The first wheel of a mechanical counter shows tenths of a millimetre. It turns once per millimetre, and once a turn it must advance the next wheel by one digit.

Datum: the cheek end of the wheel, distances along the axle.
- Axle: fixed, 2.5 mm steel. The cheek face is at about -0.17 mm.
- Drive: an 18-tooth spur gear, module 0.5, from 0.3 to 1.5 mm, on an axle 11.25 mm away. It makes 1.5 turns per turn of this wheel.
- Carry pinion: six leaves reaching 2.35 mm from its own pin, which is 4.2 mm off the axle. Three leaves start at 6.4 mm, three at 7.5 mm. It must turn by two leaves at a carry and stand still otherwise.
- Next wheel: starts at 8.5 mm, 15 mm in diameter.
- Window: 8.1 mm from the axle at its nearest.

The reading should be divisible below a tenth. Up to 200 rpm, dry. 2,000 a year.

A ratio of 1.5 from 18 teeth needs 27, which are 1.7 mm wide. The drum beside them is 15 mm across, to match its neighbour. The whole wheel is one acetal moulding, since every tooth lies along the pull and acetal runs dry.

The carry works inside the far end, in a recess 2.1 mm deep. A locking ring, 11.8 mm inside and 0.9 mm wide, passes the two long leaves nearest to it with about 0.07 mm of clearance and keeps the pinion from turning. The short leaves start beyond the ring. Two teeth over the ring, each 0.95 mm wide, catch a short leaf once a turn. A 1 mm notch in the ring lets the long leaf through.

Behind a 1.5 mm web the drum is hollow, which keeps its wall to about 2.4 mm. The 4.6 mm hub stands 0.2 mm proud of the gear and takes the end rub.

Twenty long and twenty short ticks divide each millimetre into steps of 0.025 mm.

The model, in CadQuery:

```python
"""Tenths wheel."""

from math import acos, cos, pi, radians, sin, tan
import cadquery as cq

DRAFT = 0.5
WALL = 1.5
MODULE, PRESSURE, BACKLASH = 0.5, 20, 0.06  # backlash off each tooth
TENTHS_TEETH = 27
TENTHS_W = 1.7
BOSS_L = 0.2  # takes the gears' end thrust near their axles
AXLE_D = 2.5
WHEEL_D = 15
TENTHS_L = 8.4
TICKS, TICK_W, TICK_DEPTH, TICK_L = 20, 0.4, 0.2, (2.2, 1.5)  # as many long as short
WHEEL_HUB = 4.6
WHEEL_HOLLOW = 10.2
RING_ROOT = 13.4
RING_GAP = 1
CARRY_DEPTH, CARRY_W, LOCK_D, LOCK_W = 2.1, 2.9, 11.8, 0.9  # two carry teeth over a locking ring, in the far end
CARRY_PLAY = 0.15


def gear(teeth, width):
    """Involute gear on z = 0, with a tooth on +x."""
    pitch = MODULE * teeth / 2
    base = pitch * cos(radians(PRESSURE))
    root, tip = pitch - 1.25 * MODULE, pitch + MODULE

    def involute(r):
        angle = acos(min(1, base / r))
        return tan(angle) - angle

    def polar(r, angle):
        return r * cos(angle), r * sin(angle)

    def flank(r, side, k):
        angle = (pi / 2 - BACKLASH / MODULE) / teeth + involute(pitch) - involute(r)
        return polar(r, 2 * pi * k / teeth + side * angle)

    foot = max(base, root)
    middle = (foot + tip) / 2
    section = cq.Workplane("XY").moveTo(*flank(root, -1, 0))
    for k in range(teeth):
        if foot > root:
            section = section.lineTo(*flank(foot, -1, k))
        section = (
            section.threePointArc(flank(middle, -1, k), flank(tip, -1, k))
            .threePointArc(polar(tip, 2 * pi * k / teeth), flank(tip, 1, k))
            .threePointArc(flank(middle, 1, k), flank(foot, 1, k))
        )
        if foot > root:
            section = section.lineTo(*flank(root, 1, k))
        section = section.threePointArc(polar(root, 2 * pi * (k + 0.5) / teeth), flank(root, -1, k + 1))
    return section.close().extrude(width)


def drum(start, end):
    """A drum with a locking ring and two carry teeth in its far end, and a notch through the ring between them."""
    carry = (
        cq.Workplane("XY", origin=(0, 0, end))
        .circle(RING_ROOT / 2)
        .extrude(LOCK_W - CARRY_DEPTH)
        .cut(
            cq.Workplane("XY", origin=(0, 0, end))
            .box(WHEEL_D, CARRY_W, 2 * CARRY_DEPTH, centered=(False, True, True))
        )
    )
    lock = (
        cq.Workplane("XY", origin=(0, 0, end - CARRY_DEPTH))
        .circle(LOCK_D / 2)
        .extrude(CARRY_DEPTH)
        .union(
            cq.Workplane("XY", origin=(0, 0, end - CARRY_DEPTH))
            .box(RING_ROOT / 2, RING_GAP, CARRY_DEPTH, centered=(False, True, False))
        )
    )
    return (
        cq.Workplane("XY", origin=(0, 0, start))
        .circle(WHEEL_D / 2)
        .extrude(end - start)
        .cut(carry)
        .cut(lock)
    )


start = BOSS_L + TENTHS_W
wheel = drum(start, TENTHS_L)
for k, length in enumerate(TICK_L):
    ticks = (
        cq.Workplane("XY", origin=(0, 0, start))
        .polarArray(WHEEL_D / 2, k * 180 / TICKS, 360, TICKS)
        .rect(2 * TICK_DEPTH, TICK_W)
        .extrude(length)
    )
    wheel = wheel.cut(ticks)
wheel = wheel.union(gear(TENTHS_TEETH, TENTHS_W).translate((0, 0, BOSS_L)))

hollow = cq.Workplane("XY").circle(WHEEL_HOLLOW / 2).extrude(TENTHS_L - CARRY_DEPTH - WALL, taper=DRAFT)
hub = cq.Workplane("XY").circle(WHEEL_HUB / 2).extrude(TENTHS_L - CARRY_DEPTH, taper=-DRAFT)
wheel = wheel.cut(hollow).union(hub)

result = wheel.faces("<Z").workplane(origin=(0, 0, 0)).hole(AXLE_D + CARRY_PLAY)
```
